Close the rear end of a camera pod. There are two pods on each robot, so 200 a year, in full rain and sun.

The pod is an aluminium profile, 76 mm square outside with 17 mm cut off each corner. Cooling grooves 1.5 mm deep run along its sides, and the opening inside is 64 mm wide. Two slots for the camera tray, 18.2 to 20.5 mm below the axis, widen it to 68 mm there. A flat rubber gasket, 1 mm thick and pressed to 0.8, lies on the cut end.

Four M3 tie rods run the length of the pod, at ±25 mm from its axis both ways, and end 3.1 mm beyond the compressed gasket. Closed sleeve nuts pull them tight from outside. Each has a barrel 4 mm in diameter and 4 mm long, and a head 5.7 mm across and 2.2 mm high. The heads mustn't stand proud. The cap is seen from behind, and comes off whenever a camera is changed.

The cap presses a gasket evenly from only four points 50 mm apart, so it needs to be a stiff plate. It is milled from 6061, 6.5 mm thick, and painted.

The nuts settle that thickness. A 6 mm counterbore, 2.5 mm deep, sinks the 2.2 mm heads. The remaining 4 mm is just the length of the barrels, which pass through 4.2 mm holes and reach the rods. These holes lead past the gasket into the pod, so threadlocker round each barrel and under its head keeps the rain out. It is put on afresh each time the cap has been off.

The outline is an octagon, 71 mm across with 14 mm corners. It covers the 64 mm opening with 3.5 mm to spare on each side, still has 1.5 mm beyond the tray's slots, and stays 1 mm inside the floors of the cooling grooves, so the gasket never bridges a groove. The outer edge has a 1.5 mm chamfer. The inner face is flat all over, which is all the gasket needs.

CAD program (build123d, mm):

```python
"""Pod cap."""

from build123d import *

POD_BOLTS = 25
CAP = (35.5, 35.5, 14)
CAP_T = 6.5
SLEEVE_NUT_SEAT = 2.5


def outline(points, plane=Plane.XY):
    """A closed sketch. A third number rounds that corner."""
    with BuildSketch(plane) as sketch:
        Polygon(*[p[:2] for p in points], align=None)
        for x, y, radius in (p for p in points if len(p) > 2):
            fillet(sketch.vertices().sort_by_distance((x, y, 0))[0], radius)
    return sketch.sketch


def octagon(x, y, corner):
    return [(x, y - corner), (x - corner, y), (corner - x, y), (-x, y - corner), (-x, corner - y), (corner - x, -y), (x - corner, -y), (x, corner - y)]


def grid(x, y):
    return [(-x, -y), (x, -y), (x, y), (-x, y)]


with BuildPart() as piece:
    extrude(outline(octagon(*CAP)), CAP_T)
    chamfer(piece.edges().group_by(Axis.Z)[-1], 1.5)
    with Locations(*[(*spot, CAP_T) for spot in grid(POD_BOLTS, POD_BOLTS)]):
        CounterBoreHole(2.1, 3, SLEEVE_NUT_SEAT)

result = piece.part
```
